This part closes the back of a splash-proof actuator gearbox and sits round the steel mount that holds the screw's brake. Datum: joint with the front half, z backward; y from screw to motor; x to the right, seen from the joint with the motor up.

1. Mount, y 0: 50 mm body whose shoulder sits at z 62.8, then a 25 mm neck. Its retaining ring starts 3.3 mm behind the shoulder. A 4 mm pin on radius 19, 30° from x, keys it against 15 N m. Its O-ring seals in this piece's bore at z 58.8 to 60.8.
2. Gear shafts at y 35 and 65: bushes 12 × 8 from z 6.75. A 46.4 mm wheel at y 35 reaches back to z 5.5.
3. Front half: four M5 screws entering 12 mm at (±32.5, ±25), two M5 at (±21.2, 112.8) put in from this side, and 7 mm hollow dowels at (32.5, −25) and (−21.2, 112.8), entering 4 mm. Its outline is an 82 × 61 mm box and an 81 mm round, both centred on the screw, and a 77 mm wide neck that ends in a round about y 87.5; corners have a radius of 5 mm. A 1.5 mm O-ring lies in its joint face, inside the screws and dowels.
4. An M12 × 1.5 screw-in vent, anywhere inside the seal.
5. No thrust; IP65; pool water.
6. Dies open straight.
7. 4,000 a year.

The mount takes the thrust, so this piece only locates, seals and carries torque: 15 N m at the key pin is 15,000 / 19 = 789 N. Die-cast A380 aluminium with a masked powder coat is enough, and at this volume the die pays.

The box is deep only round the screw and gear shafts. Round the two upper screws its back steps forward to 13 mm from the joint, which saves metal. A sleeve of 29 mm radius reaches back round the mount's 50 mm bore, with a wall that thins from 4 mm to 3.4 mm. It ends in a 3 mm wall between the mount's shoulder and its ring, which leaves 0.3 mm of play.

The four screw bosses are cored from behind, so they don't become thick lumps, and their threads run through 14 mm. The dowel takes the first 4.5 mm of one, which leaves its screw 12 − 4.5 = 7.5 mm of thread, still 1.5 diameters. The vent gets a 3 mm boss inside for more thread. Bores and holes all run along z, as the die does.

The part in FreeCAD (millimetres):

```python
"""Rear housing. Here z points forward and the joint lies at z -45; x and y are as in the brief."""

import FreeCAD as App
import Part
from FreeCAD import Vector
from math import acos, atan2, cos, hypot, pi, radians, sin, sqrt, tan

EYE_TURN = 30
FIRST, SECOND, THIRD = (1, 14, 31), (1, 15, 45), (1.25, 14, 42)
SECOND_Y = THIRD[0] * (THIRD[1] + THIRD[2]) / 2
FIRST_Y = SECOND_Y + SECOND[0] * (SECOND[1] + SECOND[2]) / 2
MOTOR_Y = FIRST_Y + FIRST[0] * (FIRST[1] + FIRST[2]) / 2
SHAFT_Z, SHAFT_FLOAT = -30.5, 0.25  # front shoulder of both gear shafts
SHAFT_TEETH = 12
SHAFT_SEAT = 9
SHAFT_SPAN = SHAFT_TEETH + SHAFT_SEAT
BUSH_D = 12
BUSH_DEEP = 9
BOX_W, BOX_H, BOX_R, BELLY_R, NECK_R = 82, 61, 5, 40.5, 38.5
HUMP_Y = 48
HUMP_R = 41
SEAM_Z = -45
LID_Z = -58
BACK_Z = -86
WALL, END_WALL, DRAFT, CORE_DRAFT, STEP_DRAFT, EDGE_R = 4.2, 3.5, 1, 1.5, 3, 2
SKIN = 0.5
BLEND = 0.8
SCREWS = [(x, y) for x in (-32.5, 32.5) for y in (-25, 25)]
SCREW_D = 5
SCREW_CLEAR = 5.5
TAP_DRILL, TAPPED, DRILLED, CORED_D = 4.2, 14, 17, 6.6
LID_SCREWS = [(33 * sin(radians(a)), MOTOR_Y + 33 * cos(radians(a))) for a in (-40, 40)]
DOWELS = [LID_SCREWS[0], SCREWS[2]]
DOWEL_D = 7
DOWEL_DEEP = 4.5
SHAFTS, BOSS_R, BOSS_BACK = [(0, SECOND_Y), (0, FIRST_Y)], 9, 0.75
REAR_BUSH_Z = SHAFT_Z - SHAFT_SPAN - SHAFT_FLOAT
VENT = (20, 52)
VENT_D = 12
VENT_BOSS = 3
DRUM_L = 11
DRUM_GAP = 0.2
CENTRE_L = 11
LINING_T = 4
END_PLAY = 0.4
CUP_D = 50
CUP_FLOOR = 6
CUP_LEAD_IN = 3
RETAINER_Z = -60
CENTRE_Z = RETAINER_Z - LINING_T - DRUM_L - DRUM_GAP - END_PLAY - CENTRE_L
FLOOR_Z = CENTRE_Z - DRUM_GAP - DRUM_L - LINING_T
CUP_Z = FLOOR_Z - CUP_FLOOR
SHANK_HOLE = 25.5
SLEEVE_R, SLEEVE_END, SLEEVE_EDGE = 29, 3, 3
INDEX_D = 4
INDEX_R = 19
INDEX = (INDEX_R * cos(radians(EYE_TURN)), INDEX_R * sin(radians(EYE_TURN)))


def outline(rounds, z, inset=0):
    """A wire at level z, counterclockwise around (x, y, r) rounds and their tangents; a round with negative r is hollow."""
    turns = []
    for (x, y, r), (x2, y2, r2) in zip(rounds, [*rounds[1:], rounds[0]]):
        lean = round((r - r2) / hypot(x2 - x, y2 - y), 9)
        turns.append(atan2(y2 - y, x2 - x) - acos(lean))

    arcs = []
    for i, (x, y, r) in enumerate(rounds):
        first, last = turns[i - 1], turns[i]
        sweep = (last - first) % (2 * pi) if r > 0 else -((first - last) % (2 * pi))
        arcs.append([
            Vector(x + (r - inset) * cos(t), y + (r - inset) * sin(t), z)
            for t in (first, first + sweep / 2, first + sweep)
        ])

    edges = []
    for (a, b, c), following in zip(arcs, [*arcs[1:], arcs[0]]):
        edges.append(Part.Arc(a, b, c).toShape())
        if c.distanceToPoint(following[0]) > 1e-4:
            edges.append(Part.LineSegment(c, following[0]).toShape())
    return Part.Wire(edges)


def pull(rounds, start, end, draft):
    """A prism from one level to another, narrower toward the end by its draft."""
    inset = abs(end - start) * tan(radians(draft))
    return Part.makeLoft([outline(rounds, start), outline(rounds, end, inset)], True)


def discs(places, r, start, end, draft):
    """Round prisms from one level to another, narrower toward the end by their draft (wider, if that is negative)."""
    deep = abs(end - start)
    return [
        Part.makeCone(
            r, r - deep * tan(radians(draft)), deep, Vector(x, y, start), Vector(0, 0, end - start)
        )
        for x, y in places
    ]


def nestle(a, b, r):
    """The round of radius r that touches rounds a and b, on the left of the way from a to b."""
    (x, y, ra), (x2, y2, rb) = a, b
    d = hypot(x2 - x, y2 - y)
    ux, uy = (x2 - x) / d, (y2 - y) / d
    along = ((ra - r) ** 2 - (rb - r) ** 2 + d**2) / (2 * d)
    off = sqrt((ra - r) ** 2 - along**2)
    return (x + ux * along - uy * off, y + uy * along + ux * off, r)


def mirrored(half):
    return [(-x, y, r) for x, y, r in reversed(half)]


# where the belly runs into the box
FOOT_X = sqrt((BELLY_R + BOX_R) ** 2 - (BOX_H / 2 + BOX_R) ** 2)
FOOT_Y = -BOX_H / 2 - BOX_R


def box_outline():
    x, y = BOX_W / 2 - BOX_R, BOX_H / 2 - BOX_R
    root_x = NECK_R + BOX_R
    half = [
        (FOOT_X, FOOT_Y, -BOX_R),
        (x, -y, BOX_R),
        (x, y, BOX_R),
        (root_x, y + sqrt((2 * BOX_R) ** 2 - (root_x - x) ** 2), -BOX_R),
    ]
    return [(0, MOTOR_Y, NECK_R), *mirrored(half), (0, 0, BELLY_R), *half]


def box_inside():
    """The room at the joint: one wall inside the outline, and inside the screws and dowels."""
    r = EDGE_R * 2
    screw, dowel = SCREW_CLEAR / 2 + WALL, DOWEL_D / 2 + WALL
    neck, belly = (0, MOTOR_Y, NECK_R - WALL), (0, 0, BELLY_R - WALL)
    box_x, neck_x = BOX_W / 2 - WALL - r, NECK_R - WALL - r

    def half(low_r, lid_r):
        x, y = SCREWS[3]
        foot = (FOOT_X, FOOT_Y, -BOX_R - WALL)
        low, high, lid = (x, -y, -low_r), (x, y, -screw), (*LID_SCREWS[1], -lid_r)
        return [
            foot,
            nestle(foot, low, r),
            low,
            (box_x, -y + sqrt((low_r + r) ** 2 - (box_x - x) ** 2), r),
            (box_x, y - sqrt((screw + r) ** 2 - (box_x - x) ** 2), r),
            high,
            (neck_x, y + sqrt((screw + r) ** 2 - (neck_x - x) ** 2), r),
            neck,
            nestle(lid, neck, r),
            lid,
            nestle(neck, lid, r),
        ]

    return [neck, *mirrored(half(screw, dowel)), belly, *half(dowel, screw)]


def over_hump(wall, start, end, draft):
    block = Part.makeBox(2 * BOX_W, 2 * BOX_W, start - end, Vector(-BOX_W, HUMP_Y, end))
    return block.cut(discs([(0, HUMP_Y)], HUMP_R - wall, start, end, draft))


def rearmost_edges(shape):
    """The edges of the face that lies farthest back."""
    return min(shape.Faces, key=lambda f: f.CenterOfMass.z).Edges


def is_round(edge, r):
    """Whether an edge is a circle or an arc of radius r."""
    return isinstance(edge.Curve, Part.Circle) and abs(edge.Curve.Radius - r) < 0.001


def rear_body():
    """The outside of the rear housing, as cast."""
    body = pull(box_outline(), SEAM_Z, BACK_Z, DRAFT).cut(over_hump(0, LID_Z, BACK_Z, DRAFT))
    body = body.makeFillet(EDGE_R, rearmost_edges(body))
    body = body.fuse(discs([(0, 0)], SLEEVE_R, BACK_Z, CUP_Z - SLEEVE_END, CORE_DRAFT))
    body = body.makeFillet(SLEEVE_EDGE, rearmost_edges(body))
    # the screw bosses are cored from behind
    body = body.cut(discs(SCREWS, CORED_D / 2, BACK_Z, SEAM_Z - TAPPED, CORE_DRAFT))
    # the roots of the sleeve and the hump
    roots = [e for e in body.Edges if is_round(e, SLEEVE_R) or is_round(e, HUMP_R)]
    return body.makeFillet(BLEND, roots)


def rear_room():
    """The inside of the rear housing, as cast"""
    floor, top = BACK_Z + END_WALL, REAR_BUSH_Z - BOSS_BACK
    lid = LID_Z + END_WALL
    room = pull(box_inside(), SEAM_Z, floor, CORE_DRAFT).cut(over_hump(END_WALL, lid, floor, CORE_DRAFT))

    rib_l = MOTOR_Y + WALL - SECOND_Y
    spread = 2 * (top - floor) * tan(radians(CORE_DRAFT))
    rib_y = SECOND_Y + rib_l / 2
    sections = []
    for z, wider in ((top, 0), (floor, spread)):
        x, y = (EDGE_R + wider) / 2, (rib_l + wider) / 2
        corners = [(-x, -y), (x, -y), (x, y), (-x, y), (-x, -y)]
        sections.append(Part.makePolygon([Vector(cx, rib_y + cy, z) for cx, cy in corners]))
    rib = Part.makeLoft(sections, True, True)

    # turned so that the seams of the bosses lie within the rib
    bosses = [
        boss.rotated(boss.CenterOfMass, Vector(0, 0, 1), -90)
        for boss in discs(SHAFTS, BOSS_R, top, floor, -CORE_DRAFT)
    ]
    room = room.cut(rib.fuse(bosses).removeSplitter())
    room = room.fuse(discs(SHAFTS, BUSH_D / 2 - SKIN / 2, top, floor, CORE_DRAFT))
    room = room.cut(discs([VENT], VENT_D / 2 + END_WALL, floor + VENT_BOSS, floor, -STEP_DRAFT))

    # all around both floors, but not where the upper one drops into the hump
    floors = [
        f
        for f in room.Faces
        if f.BoundBox.ZLength < 0.01
        and min(abs(f.CenterOfMass.z - floor), abs(f.CenterOfMass.z - lid)) < 0.01
    ]
    room = room.makeFillet(
        BLEND, [e for f in floors for e in f.Edges if not is_round(e, HUMP_R - END_WALL)]
    )

    r = CUP_D / 2
    profile = [
        (0, top),
        (r + 1.6, top),
        (r + 1, floor),
        (r - SKIN / 2, floor - CUP_LEAD_IN),
        (r - 1.5 * SKIN, CUP_Z + SKIN),
        (0, CUP_Z + SKIN),
        (0, top),
    ]
    cup = Part.Face(Part.makePolygon([Vector(x, 0, z) for x, z in profile]))
    room = room.fuse(cup.revolve(Vector(0, 0, 0), Vector(0, 0, 1), 360))
    return room.makeFillet(BLEND, rearmost_edges(room))


def bore(places, d, end):
    """Holes from the seam down to a level."""
    return [Part.makeCylinder(d / 2, SEAM_Z - end, Vector(x, y, end)) for x, y in places]


result = rear_body().cut(rear_room())
for holes in (
    bore([(0, 0)], CUP_D, CUP_Z),
    bore([(0, 0)], SHANK_HOLE, CUP_Z - SLEEVE_END),
    bore([INDEX], INDEX_D, CUP_Z - SLEEVE_END),
    bore([VENT], VENT_D, BACK_Z),
    bore(SHAFTS, BUSH_D, REAR_BUSH_Z - BUSH_DEEP),
    bore(SCREWS, SCREW_D, SEAM_Z - TAPPED),
    bore(SCREWS, TAP_DRILL, SEAM_Z - DRILLED),
    bore(LID_SCREWS, SCREW_CLEAR, LID_Z),
    bore(DOWELS, DOWEL_D, SEAM_Z - DOWEL_DEEP),
):
    result = result.cut(holes)

Part.show(result)
```
